A satellite's infrared detector is cooled by two thin spun cones that look into space. Each cone's floor, 0.8 mm aluminium, is held against a thick flange. This part presses the floor down evenly.

Requirements, measured from the cone's axis:

- The flange is 88 mm across, with six M3 threads on a 39 mm radius.
- A step on the flange, 65.7 mm across and 3 mm high, passes through the cone's floor and centres it. The part must not stand higher than the step.
- The floor is flat out to a radius of 45.9 mm.
- Up to 40 N at launch; then vacuum, down to 180 K.
- Good heat contact all round between cone and flange, and little heat radiated.
- Four a year: two in each satellite.

Six screw heads alone would dimple a 0.8 mm floor and leave it lifted between them, which costs heat contact. A flat ring spreads their force.

It is 2 mm thick. With the cone's floor that makes 2.8 mm, just under the 3 mm step. The outside is 88 mm, the same as the flange, and clears the start of the cone's bend by 1.9 mm. The bore is 66.2 mm, so the ring drops over the step with 0.25 mm all round and needs no other centring. Six 3.4 mm holes lie on the 39 mm radius, with more than 3 mm of metal on either side.

I use 6061, because it shrinks with the aluminium cone as both cool down. The ring is gilded to radiate little. It is a plain flat shape, so the laser cuts it complete from sheet.

The part in CadQuery (millimetres):

```python
"""Clamp ring."""

import cadquery as cq

CLEAR = {3: 3.4, 4: 4.5, 5: 5.5, 6: 6.6}  # clearance holes

COOLER_FLANGE = (88, 6)
COOLER_STEP = (66, 3)
COOLER_BOLT_R = 39
CLAMP_T = 2

result = (
    cq.Workplane("XY")
    .circle(COOLER_FLANGE[0] / 2)
    .circle((COOLER_STEP[0] + 0.2) / 2)
    .extrude(CLAMP_T)
    .cut(
        cq.Workplane("XY")
        .polarArray(COOLER_BOLT_R, 30, 360, 6)
        .circle(CLEAR[3] / 2)
        .extrude(CLAMP_T)
    )
)
```
